Please design the white cover for one side of a prosthetic arm's elbow. It hides a 4 mm aluminium plate and its screws, and comes off for service without marks. Take the elbow axis on the plate's outer face as the datum, with y up.

The plate is a disc of 20.5 mm radius, cut flat behind at x = -12.6, with a neck from there to x = 6.8, up to y = 32.5. On the axis it has a boss 20 mm across and 4 mm high. Two screw heads, 5.7 mm across and 1.65 mm high, sit at y = 29.9, x = -6 and 0. The plate may be drilled outside a 22 mm circle, but nothing may stand out behind it.

The forearm turns round the cover in an opening of 23.5 mm radius. Stay within 8 mm of height. It gets knocks and damp cloths. Yearly need: 30.

With no screws to show, I hold it by two snap pegs through 4 mm holes in the plate. Each peg is split into two legs, 1.3 mm thick and free over about 6.6 mm. To pass the hole each leg bends 0.35 mm, which strains it by about 1.6%. PA12 takes that repeatedly. The barbs have a ramp each way, so the cap pulls off again, and they end in recesses inside the plate's thickness.

The pegs are rooted in wells 3.8 mm deep, which gives the legs their length without a taller cap. Their slots are turned 90° to each other.

The outline has 22 mm radius, 1.5 mm clear of the forearm, and domes over 6 mm of height. Pockets clear the boss and the screw heads; 1.7 mm of roof remains over the boss. Wells and split pegs would need a complicated mould, so it is sintered, then filled and painted.

The model, in CadQuery:

```python
"""Inner cap."""

import math
import cadquery as cq

ADAPTER_Z = 33.5
WASHER_T = 1
YOKE_T = 5.3
YOKE_TOP = ADAPTER_Z - WASHER_T
YOKE_SCREW_X = (-3, 3)
YOKE_SCREW_Z = YOKE_TOP - YOKE_T / 2
ELBOW_X = 3
SIDE_T = 4
CAP_R, CAP_BACK, CAP_FRONT, CAP_TOP, CAP_T = 22, -13, 6.8, 34, 6
CAP_PEGS, PEG_D, PEG_BARB, PEG_RECESS, PEG_ROOT = ((-3, 19), (9.5, -13.2)), 4, 0.35, 1.3, 3.8
IDLE_BOSS_D = 20
IDLE_BOSS_H = 4


def cheek_outline(r, back, front, top, z):
    """A disc about the elbow's axis, cut flat behind, with a neck that rises above it."""
    neck, blend, heel = math.sqrt((r + 3) ** 2 - (front + 3) ** 2), 3, 9
    centre = cq.Vector(front + blend, neck)
    foot = cq.Vector(back + heel, -math.sqrt((r - heel) ** 2 - (back + heel) ** 2))
    a, b = centre.normalized() * r, foot.normalized() * r
    return (
        cq.Workplane("XY")
        .workplane(offset=z)
        .moveTo(back, foot.y)
        .lineTo(back, top)
        .lineTo(front, top)
        .lineTo(front, neck)
        .tangentArcPoint((a.x, a.y), relative=False)
        .threePointArc((r, 0), (b.x, b.y))
        .tangentArcPoint((back, foot.y), relative=False)
        .close()
        .val()
    )


def snap_peg():
    """Two springy legs, whose barbs have a ramp each way."""
    r, catch = PEG_D / 2, PEG_RECESS - SIDE_T
    height = SIDE_T + PEG_ROOT
    base = cq.Workplane("XY").workplane(offset=-SIDE_T)
    return (
        cq.Workplane("XZ")
        .polyline([
            (0, PEG_ROOT),
            (r - 0.1, PEG_ROOT),
            (r - 0.1, catch + 0.1),
            (r + PEG_BARB, catch - PEG_BARB),
            (r - 0.2, 0.1 - SIDE_T),
            (0, 0.1 - SIDE_T),
        ])
        .close()
        .revolve(360, (0, 0, 0), (0, 1, 0))
        .intersect(base.rect(2 * PEG_D, 2.6).extrude(height))
        .cut(base.rect(1.2, 2 * PEG_D).extrude(height - 0.2))
    )


def hole(x, y, d, depth):
    return cq.Workplane("XY").center(x, y).circle(d / 2).extrude(depth)


def cap():
    crown = [(0, 0), (2.2, 0.25), (4, 1.2), (5.3, 2.9), (CAP_T, 5)]
    sections = [
        cheek_outline(CAP_R - less, CAP_BACK + less * 0.7, CAP_FRONT - less * 0.6, CAP_TOP - less * 0.1, z)
        for z, less in crown
    ]
    body = cq.Workplane(obj=cq.Solid.makeLoft(sections))
    for x in YOKE_SCREW_X:
        body = body.cut(hole(x - ELBOW_X, YOKE_SCREW_Z, 6.4, 1.9))
    for turn, (x, y) in zip((0, 90), CAP_PEGS):
        body = body.cut(hole(x, y, 5.4, PEG_ROOT))
        body = body.union(snap_peg().rotate((0, 0, 0), (0, 0, 1), turn).translate((x, y, 0)))
    return body


def make_inner_cap():
    return cap().cut(hole(0, 0, IDLE_BOSS_D + 0.6, IDLE_BOSS_H + 0.3))


result = make_inner_cap()
```
